The cap closes the top of a drone motor's rotor and drives the propeller. Take the propeller's seat as datum and measure downward.

- Shaft: 1.5 mm, with a 2.02 mm collar, pressed in, its end level with the seat. The shaft runs on 3.5 mm into the propeller's hub and centres it.
- Propeller: hub 8.8 mm across and 5 mm high, held by two M2 x 7 screws on a 5 mm circle. A small moulding mark may stand out under the hub's rim, at any angle.
- Rotor ring: steel, 14 mm outside, 12.6 mm bore, top edge at 2.7 mm.
- Twelve magnets line the ring, each a 23 degree arc with its top at 3.3 mm. They need even spacing.
- Stator: 11 mm across, top at 3.3 mm. Its windings rise to 2.5 mm, out to 4.85 mm from the axis.

The rotor turns at 41,000 rpm with up to 16 mN m. Cooling air must pass through. We need 12,000 a year.

At 41,000 rpm the bore, the seat and the ring's fit must share one axis, so they are turned in one chucking from 6061-T6 bar. Windows, threads and magnet pockets are milled afterwards.

A 12.62 mm spigot centres the ring with a light press. Its end is cut into twelve pockets, 0.8 mm deep and 23.4 degrees wide, so the cap itself spaces the magnets and sets their height. Its 11.4 mm bore clears the stator by 0.2 mm all round.

Five spokes, 1.6 mm wide, leave windows for the air. The hub sits on a raised land, 7.6 mm across and 0.6 mm high, so a mark under the hub's rim hangs clear of the spokes.

The middle is 2 mm thick. The 7 mm screws pass the 5 mm hub and end flush with the underside, 0.5 mm above the windings. Four tapped holes give the two screws a second pair to use.

The part in build123d (millimetres):

```python
"""Bell cap, seat up. Heights count upward from the motor's mounting face, so the propeller's seat, the brief's datum, is at z = 12.9.

The rotor ring is pressed on its spigot, and each magnet goes up to the floor of a pocket in it."""

import math
from build123d import *

M2 = 2.0
BELL_D, RING_Z, RING_H = 14, 3.2, 7
RING_T = 0.7  # it carries half a pole's flux under the steel's knee
SEAT_Z = 12.9
STATOR_D = 11
STATOR_H = 6
STATOR_Z = 3.6
STATOR_TOP = STATOR_Z + STATOR_H
MAGNETS = 12
MAGNET_ARC = 23
SHAFT_COLLAR_D = 2.0
PRESS = 0.02
CAP_RIM_Z, CAP_RIM_H, CAP_UNDER = RING_Z + RING_H, 0.6, 10.9
RING_BORE = BELL_D - 2 * RING_T
SPIGOT_H, SPIGOT_BORE = 1.4, 11.4
POCKET_ARC = MAGNET_ARC + 0.4  # the spigot's end is a comb that spaces the magnets
SPOKES, SPOKE_W, SPOKE_END, SPOKE_BEVEL = 5, 1.6, 6.0, 0.5
LAND_D, LAND_H = 7.6, 0.6  # the hub sits on this land, so its rim and the gate's vestige there stand clear of the spokes
SPOKE_TOP = SEAT_Z - LAND_H
WINDOW_IN, WINDOW_OUT, WINDOW_R, WINDOW_FLOOR = 4.0, 6.2, 0.85, CAP_RIM_Z + 0.3
PROP_PCD = 5  # propeller seat: 1.5 shaft, M2 on a 5 mm circle


def polar(r, angle):
    return r * math.cos(math.radians(angle)), r * math.sin(math.radians(angle))


PROP_HOLES = [polar(PROP_PCD / 2, 90 * k) for k in range(4)]


def turned(points):
    """A solid of revolution about z, from its (radius, height) outline."""
    with BuildPart(mode=Mode.PRIVATE) as part:
        with BuildSketch(Plane.XZ):
            Polygon(*points, align=None)
        revolve(axis=Axis.Z)
    return part.part


def window_outline():
    """One of the cap's five air windows, between the first two spokes."""
    with BuildSketch(mode=Mode.PRIVATE) as window:
        Polygon((0, 0), polar(BELL_D, 0), polar(BELL_D, 360 / SPOKES), align=None)
        Circle(WINDOW_OUT, mode=Mode.INTERSECT)
        Circle(WINDOW_IN, mode=Mode.SUBTRACT)
        for angle in (0, 360 / SPOKES):
            Rectangle(2 * BELL_D, SPOKE_W, rotation=angle, mode=Mode.SUBTRACT)
        fillet(window.vertices(), WINDOW_R)
    return window.sketch


CAP_OUTSIDE = [(LAND_D / 2, SEAT_Z), (LAND_D / 2, SPOKE_TOP), (SPOKE_END - SPOKE_BEVEL, SPOKE_TOP), (SPOKE_END, SPOKE_TOP - SPOKE_BEVEL), (SPOKE_END, CAP_RIM_Z + CAP_RIM_H),
               (BELL_D / 2 - 0.2, CAP_RIM_Z + CAP_RIM_H), (BELL_D / 2, CAP_RIM_Z + CAP_RIM_H - 0.2), (BELL_D / 2, CAP_RIM_Z)]
SPIGOT_R = (RING_BORE + PRESS) / 2
CAP_INSIDE = [(SPIGOT_BORE / 2, CAP_RIM_Z - SPIGOT_H), (SPIGOT_BORE / 2, CAP_RIM_Z), (SPIGOT_BORE / 2 - (CAP_UNDER - CAP_RIM_Z), CAP_UNDER)]
CAP_BORE = SHAFT_COLLAR_D

end = CAP_RIM_Z - SPIGOT_H
blank = turned([(CAP_BORE / 2, SEAT_Z), *CAP_OUTSIDE, (SPIGOT_R, CAP_RIM_Z), (SPIGOT_R, end), *CAP_INSIDE, (CAP_BORE / 2, CAP_UNDER)])
window = window_outline()
with BuildPart() as cap:
    add(blank)
    with BuildSketch(Plane.XY.offset(WINDOW_FLOOR)):
        with PolarLocations(0, SPOKES):
            add(window)
        with Locations(*PROP_HOLES):
            Circle(M2 / 2)
    extrude(amount=SEAT_Z, mode=Mode.SUBTRACT)
    with BuildSketch(Plane.XY.offset(STATOR_TOP)):
        with PolarLocations(0, MAGNETS):
            Polygon((0, 0), polar(BELL_D, -POCKET_ARC / 2), polar(BELL_D, POCKET_ARC / 2), align=None)
        Circle(STATOR_D / 2, mode=Mode.SUBTRACT)
    extrude(amount=end - STATOR_TOP, mode=Mode.SUBTRACT)

result = cap.part
```
